Two 10 mm hardened shafts cross at the front right corner of a moving frame in a dispensing robot, and this part joins them rigidly at a right angle. The lower shaft runs front to rear; the other runs left to right with its axis 11 mm higher, directly over the first. A diagonal brace, 3 mm thick at its end, lies 18 mm above the lower axis and is fixed by one M2.5 screw, 5.5 mm to the right and 7.25 mm to the rear of the crossing. The cross shaft brings about 10 N of table weight, and the frame must stay square while it travels 151 mm. The shafts have no holes or flats. 30 a year.

Squareness comes from the two bores, so each is reamed square to a milled face in a solid block of 6061-T6, 19 x 19 x 25 mm. The bores are 10.02 mm for a close sliding fit. With axes 11 mm apart they leave about 1 mm between them. The cross shaft bears down on the lower one through this web, but it is enough, because the table's 10 N only squeezes it.

The shafts are plain and hard, so I hold each with an M3 set screw. One enters from the front for the cross shaft, the other from the right for the lower shaft. Each has 4.5 mm of wall to thread into, which is what sets the 19 mm width.

The brace's M2.5 thread goes 8 mm down into the wall behind the cross shaft. That wall is 4.5 mm thick, so about 1 mm is left on either side of the thread. The block is tumbled and anodised.

The model, in FreeCAD:

```python
"""Right corner block."""

import math

import FreeCAD as App
import Part
from FreeCAD import Vector

PITCH = {2: 0.4, 2.5: 0.45, 3: 0.5, 4: 0.7}
DRILL_POINT = 118
LEAD_IN = 0.3
SLIP = 0.02  # a reamed seat over its shaft or bushing
SHAFT_D = 10
Y_SHAFT_Z, X_SHAFT_Z = 90, 101
BLOCK_W, BLOCK_D, BLOCK_TOP = 19, 19, 108
CORNER_BOTTOM = 83
BRACE_SCREW = (5.5, (SHAFT_D + BLOCK_D) / 4)  # from the middle of a block, in its wall beside the cross shaft
DOWN = Vector(0, 0, -1)
REAR = Vector(0, 1, 0)


def point_length(d):
    return d / 2 / math.tan(math.radians(DRILL_POINT / 2))


def sink(body, point, way, wall):
    """Cuts a hole at point; wall lists (radius, depth) from the mouth to the bottom."""
    for (r1, z1), (r2, z2) in zip(wall, wall[1:]):
        if z1 == z2:
            continue
        start = point + way * z1
        if r1 == r2:
            tool = Part.makeCylinder(r1, z2 - z1, start, way)
        else:
            tool = Part.makeCone(r1, r2, z2 - z1, start, way)
        body = body.cut(tool)
    return body


def tap(body, point, way, d, depth, blind=True):
    wall = [(d / 2, 0), (d / 2, depth)]
    if blind:
        core, drilled = d - PITCH[d], depth + 2 * PITCH[d]
        wall += [(core / 2, depth), (core / 2, drilled), (0, drilled + point_length(core))]
    return sink(body, point, way, wall)


def ream(body, point, way, d, depth):
    return sink(body, point, way, [(d / 2 + LEAD_IN, 0), (d / 2, LEAD_IN), (d / 2, depth)])


def block_body(bottom, outer):
    """A block that joins two shafts, about the Y shaft's axis; outer is the side of that shaft's set screw."""
    top, upper = BLOCK_TOP - Y_SHAFT_Z, X_SHAFT_Z - Y_SHAFT_Z
    body = Part.makeBox(BLOCK_W, BLOCK_D, BLOCK_TOP - bottom, Vector(-BLOCK_W / 2, -BLOCK_D / 2, bottom - Y_SHAFT_Z))
    body = ream(body, Vector(0, -BLOCK_D / 2, 0), REAR, SHAFT_D + SLIP, BLOCK_D)
    body = ream(body, Vector(-outer * BLOCK_W / 2, 0, upper), Vector(outer, 0, 0), SHAFT_D + SLIP, BLOCK_W)
    body = tap(body, Vector(0, -BLOCK_D / 2, upper), REAR, 3, (BLOCK_D - SHAFT_D) / 2 + 0.5, blind=False)
    body = tap(body, Vector(outer * BLOCK_W / 2, 0, 0), Vector(-outer, 0, 0), 3, (BLOCK_W - SHAFT_D) / 2 + 0.5, blind=False)
    return tap(body, Vector(outer * BRACE_SCREW[0], outer * BRACE_SCREW[1], top), DOWN, 2.5, 8)


result = block_body(CORNER_BOTTOM, 1)
Part.show(result)
```
